Two of these carry a countertop coffee brewer, one under each side, with a thermal server standing between them. Lengths are measured back from the front of the brewer's head.

- The brewer's base plate lies 53.95 mm above the counter. It takes two M5 screws per side, 262 and 325 mm back, on a line 104.8 mm from the centre plane. Their nuts are above the plate; the heads are 9.5 mm across.
- The server, 178 mm in diameter, slides in along the centre plane.
- Bought levelling feet stand 9.5 mm high and screw into M6 rivet nuts, which need 9 mm holes.
- The head reaches forward to 0 and the column back to 364 mm; the feet should span most of that.
- Worst load: 125 N on one front foot.
- Wet counters, coffee and cleaning agents.
- 6,000 a year.

Base plate height less foot height leaves 53.95 − 9.5 = 44.45 mm, a stock height for rectangular tube. At 25.4 mm wide, its inner face is 92.1 mm from the centre plane, 3.1 mm clear of the server.

I use extruded aluminium 6063-T6 with a 2 mm wall, sawn to 360 mm, drilled in a jig and anodised black against the wet counter. The feet go 49 and 345 mm back from the head's front.

The screws must enter from inside the tube. Each 5.5 mm hole in the top therefore has an 11 mm hole straight below it, which passes the 9.5 mm head and the driver.

The weakest section is at the front screw. There 125 N × 213 mm = 26.6 N·m, over about 2,270 mm³ after drilling, gives 12 MPa. Strength is not what sets the section; the height and the server do.

The model, in FreeCAD:

```python
"""Runner. Y runs back from the tube's front end, which lies RUNNER_Y behind the front of the brewer's head; Z runs up from the tube's mid-height."""

import FreeCAD as App
import Part
from FreeCAD import Vector

RUNNER_W, RUNNER_H, RUNNER_L, RUNNER_R = 25.4, 44.45, 360, 1
RUNNER_Y = 3
FEET_Y = (49, 345)
RUNNER_WALL = 2
RIVET_NUT_D = 9
BOLTS_Y, BOLT_HOLE, ACCESS_D = (262, 325), 5.5, 11
RUNNER_HOLES = [(BOLT_HOLE, BOLTS_Y, 1), (ACCESS_D, BOLTS_Y, -1), (RIVET_NUT_D, FEET_Y, -1)]  # 1: in the top, -1: underneath


def holes(d, points, z, depth=3):
    return [Part.makeCylinder(d / 2, 2 * depth, Vector(x, y, z - depth)) for x, y in points]


def bar(w, h):
    return Part.makeBox(w, RUNNER_L, h, Vector(-w / 2, 0, -h / 2))


bore = bar(RUNNER_W - 2 * RUNNER_WALL, RUNNER_H - 2 * RUNNER_WALL)
runner = bar(RUNNER_W, RUNNER_H)
long_edges = [e for e in runner.Edges if abs(e.Length - RUNNER_L) < 1e-6]
runner = runner.makeFillet(RUNNER_R, long_edges).cut(bore)
for d, places, side in RUNNER_HOLES:
    runner = runner.cut(holes(d, [(0, y - RUNNER_Y) for y in places], side * RUNNER_H / 2))

result = runner
Part.show(result)
```
